- Job: takes the drive from a motor pinion to the hollow input of a robot's base reducer, round a fixed cable sleeve.
- Datum: the gear's lower face, on the reducer's axis.
- Reducer hub: 88 mm across, 62 mm bore, its end 2 mm above the datum; six M5 threads on a 75 mm circle.
- Cable sleeve: 60 mm across, standing still through the middle.
- Pinion: module 1.5, 22 teeth, 20° pressure angle, axis 99 mm away; its teeth run from 1 mm below the datum to 17 mm above.
- Torque at the pinion: 2.4 N m rated, 4.8 N m peak. This gear turns at up to 883 rpm and reverses constantly.
- Room: 87 mm radius, 18 mm above the datum; inside 45 mm radius, 22 mm.
- Runs in grease. 300 a year.

The centre distance sets the tooth count: 2 × 99 / 1.5 − 22 = 110, a 5 to 1 stage. The tip diameter is 168 mm, inside the room.

Peak tooth force is 4.8 / 0.0165 = 290 N. On a 15 mm face, root stress is about 290 / (15 × 1.5 × 0.45) = 29 MPa, so wear decides the material rather than strength. I use 16MnCr5, hobbed and case-hardened to 58 HRC. The 15 mm face lies wholly within the pinion's teeth, so small height errors don't shorten the contact.

An 88 mm recess, 2 mm deep, centres the gear on the hub. It is ground after hardening, so that the teeth run true to it. Six 5.5 mm holes take the M5 screws. The 64 mm bore leaves 2 mm all round the sleeve. The teeth are thinned by 0.08 mm for backlash.

The model, in FreeCAD:

```python
"""Centre gear."""

import math
import FreeCAD as App
import Part
from FreeCAD import Vector

LEAD = 0.5  # lead-in chamfer of seats and pilots
CLEAR = {3: 3.4, 4: 4.5, 5: 5.5, 6: 6.6, 8: 9, 10: 11, 16: 18}
GEAR_MODULE = 1.5
GEAR_TEETH = 110
GEAR_W = 15
BACKLASH = 0.08
INPUT_1, INPUT_1_PCD, INPUT_1_BORE = 88, 75, 62  # hub of reducer 1 that carries the centre gear


def polar(r, degrees):
    return Vector(r * math.cos(math.radians(degrees)), r * math.sin(math.radians(degrees)), 0)


def circle(pcd, count, start=0):
    return [polar(pcd / 2, start + 360 * k / count) for k in range(count)]


def drill(shape, places, d, depth):
    return shape.cut([Part.makeCylinder(d / 2, depth, p) for p in places])


def seat(shape, d, depth):
    """A bore with a lead-in."""
    shape = shape.cut(Part.makeCylinder(d / 2, depth))
    return shape.cut(Part.makeCone(d / 2 + LEAD, d / 2, LEAD))


def involute(module, pitch_radius, radius, thin):
    """Half a tooth's angle at that radius, for a pressure angle of 20 degrees."""
    base = pitch_radius * math.cos(math.radians(20))
    roll = lambda r: math.sqrt(max(r / base, 1) ** 2 - 1) - math.acos(min(base / r, 1))
    return (math.pi * module / 2 - thin) / (2 * pitch_radius) + roll(pitch_radius) - roll(radius)


def spur(teeth):
    """The face of a spur gear, with a tooth on +x."""
    r, edges = GEAR_MODULE * teeth / 2, []
    radii = (r - 1.25 * GEAR_MODULE, r, r + GEAR_MODULE)

    def flank(hand, tooth):
        return [polar(at, 360 * tooth / teeth + hand * math.degrees(involute(GEAR_MODULE, r, at, BACKLASH))) for at in radii]

    for k in range(teeth):
        rising, falling = flank(-1, k), flank(1, k)[::-1]
        edges += [
            Part.Arc(*rising).toShape(),
            Part.makeLine(rising[2], falling[0]),
            Part.Arc(*falling).toShape(),
            Part.makeLine(falling[2], flank(-1, (k + 1) % teeth)[0]),
        ]
    return Part.Face(Part.Wire(edges))


CENTRE_GEAR_SCREWS = circle(INPUT_1_PCD, 6)

gear = spur(GEAR_TEETH).extrude(Vector(0, 0, GEAR_W))
gear = seat(gear, INPUT_1, 2)
gear = drill(gear, [Vector(0, 0, 0)], INPUT_1_BORE + 2, GEAR_W)
gear = drill(gear, CENTRE_GEAR_SCREWS, CLEAR[5], GEAR_W)

result = gear
Part.show(result)
```
